An ultrasonic rail tester needs a thin film of water on the rail. This part lets it out just above the rail head and shields the outlet from wind and flying dirt.

- Water comes down a tube with a 6 mm bore. Its lower end is 80 mm above the rail and has an M16 outside thread, 34 mm long.
- A tap upstream meters 2 litres an hour. The outlet must not throttle it further.
- The rail head is 69 mm wide.
- The carriage can sink 8 mm below its working height, and the part must still clear the rail.
- Along the rail, a roller comes within 17 mm of the tube's axis on one side and a guide wheel within 34 mm on the other. Beyond 32 mm from the rail's middle, that wheel's flange comes within 15 mm.
- Four are used on each cart, twelve a year.

I mill this from an acetal block, because it stands in water all day and may strike a stone or a rail joint. Acetal doesn't corrode, and it won't score the rail.

The body is 64 mm wide, nearly the whole rail head, so it guards the outlet from above. The outlet is flush with the body's lower end, though, so the water falls the last 15 mm in the open. A side wind of 10 m/s drifts it about 16 mm there, and it still lands on the rail head. Along the rail the body is 28 mm, which leaves 3 mm to the roller. It is 90 mm high and ends 15 mm above the rail, so 7 mm remain when the carriage sinks. The last 20 mm taper to a 10 mm lip round the outlet.

An M16 thread, 34 mm deep, takes the tube. Below it an 8 mm bore leads to a 1 mm jet about 6 mm long. At 2 l/h the water leaves at 0.7 m/s, which takes well under 1 kPa, so the tap stays in control. The wide bore also keeps the fine drilling short.

The height leaves room for a lock nut. With only sealant in the thread, a stone could turn the body, and about 6 degrees bring its corner onto the roller. A body 95 mm high would leave 4 mm of the tube's thread free, too little for a nut. At 90 mm the tube still goes 25 mm in, and 9 mm of its thread stay free for an M16 thin nut, 8 mm thick. The nut goes on the tube first; once the body is square to the rail, it is tightened down on the body's top.

The model, in CadQuery:

```python
"""Wiper. Its jet wets the rail head, and its body guards the jet from above.

z = 0 is the outlet, 15 mm above the rail; X runs along the rail.
"""

from math import radians, tan
import cadquery as cq

DROP_D = 16
DROP_THREAD = 34
JET_D = 1
JET_L = 6
WIPER = (28, 64, 90)  # its height leaves 9 of the tube's thread free for a lock nut
THREAD = {3: 0.5, 4: 0.7, 5: 0.8, 6: 1, 8: 1.25, 10: 1.5, 12: 1.75, 16: 2}

length, width, height = WIPER


def drilled(d, depth):
    """A blind hole that ends in the drill's point."""
    return (
        cq.Workplane("XZ", origin=(0, 0, height))
        .polyline([(0, 0), (d / 2, 0), (d / 2, -depth), (0, -depth - d / 2 / tan(radians(59)))])
        .close()
        .revolve(360, (0, 0, 0), (0, 1, 0))
    )


def tapped(m, depth):
    """A blind thread, drilled three pitches deeper."""
    thread = cq.Workplane("XY", origin=(0, 0, height)).circle(m / 2).extrude(-depth)
    return thread.union(drilled(round(m - THREAD[m] + 0.01, 1), depth + 3 * THREAD[m]))


wiper = (
    cq.Workplane("XZ")
    .polyline([(-length / 2, height), (-length / 2, 20), (-5, 0), (5, 0), (length / 2, 20), (length / 2, height)])
    .close()
    .extrude(width / 2, both=True)
    .faces(">Z")
    .edges("|Y")
    .fillet(4)
)

wiper = (
    wiper.cut(tapped(DROP_D, DROP_THREAD))
    .cut(drilled(8, height - JET_L - 2))
    .cut(cq.Workplane("XY").circle(JET_D / 2).extrude(height))
    .faces("<Z")
    .edges("%CIRCLE")
    .chamfer(0.5)
)

result = wiper
```
